We need the metering restriction for a small R134a circuit. It should pass about 4.7 kg/h from 14 bar into the evaporator; at 121 kJ/kg, from liquid at 50 °C to vapour at -10 °C, that is 158 W of cooling. It has no moving parts and no adjustment. The circuit must bear 25 bar.

Datum: outlet mouth of the filter drier, which faces the rear. x is right, y rear, z up, in mm.

- Drier outlet: 1.9 bore, 7 long.
- Evaporator inlet: a 1.9 bore, 12 long, facing down, its mouth at (-18.1, 33, 61).
- A spring clip for 42 mm diameter stands on the bed plate, centred at (-11.6, 13, 20), with its axis along x.
- The side grille limits you to x = 9, and the bed plate to z = -15.

Both ends are brazed, and filler must not close the passage. Quantity: 1,500 a year.

A long, fine tube gives the pressure drop with nothing to wear or set. I chose a 0.6 mm bore and 0.86 m of length. The 4.7 kg/h is an estimate, to be tested on first samples.

The mouths are only 72 mm apart, so most of the length is coiled: 21 mm of lead, 6.25 turns of 40 mm mean diameter (785 mm) and a 57 mm riser.

- **Tube:** copper, 1.8 mm outside, which leaves 0.05 mm a side in both bores for brazing filler.
- **Coil diameter:** 41.8 mm outside, to sit in the 42 mm clip.
- **Turns:** the extra quarter turn swings the tube from the drier's horizontal outlet to the evaporator's vertical inlet. At 2.9 mm pitch the coil also moves 18.1 mm sideways, which is the offset between them.
- **Ends:** the tube goes 8 mm into the drier and 16 mm into the evaporator's inlet. Both tips end beyond the brazed bores, away from the filler.

CAD program (build123d, mm):

```python
"""Capillary. The origin is on the coil's axis, at (0, 13, 20) from the drier's mouth; here x is down, y front, z left."""

from build123d import *

COND_Z = 103.5
TUBES = 6
TUBE_PITCH = 25.4
TUBE_Z = [(i - (TUBES - 1) / 2) * TUBE_PITCH for i in range(TUBES)]
COIL_END = 105
CAP_R, CAP_TURNS, CAP_PITCH, CAP_LEAD = 20, 6.25, 2.9, 21  # 0.86 m of 0.6 bore meters the refrigerant
DRIER_Z = COND_Z + TUBE_Z[0]
CAP_RISE = COIL_END + 12 - DRIER_Z - CAP_R
CAPILLARY = (1.8, 0.6)


def swept(path, d, wall=None):
    """Rod or tube along a path."""
    with BuildPart() as piece:
        with BuildSketch(Plane(path @ 0, z_dir=path % 0)):
            Circle(d / 2)
            if wall:
                Circle(d / 2 - wall, mode=Mode.SUBTRACT)
        sweep(path=path)
    return piece.part


rise = CAP_TURNS * CAP_PITCH
with BuildLine() as path:
    Line((CAP_R, CAP_LEAD, 0), (CAP_R, 0, 0))
    Helix(CAP_PITCH, rise, CAP_R, lefthand=True)
    Line((0, -CAP_R, rise), (-CAP_RISE, -CAP_R, rise))

result = swept(path.wire(), *CAPILLARY)
```
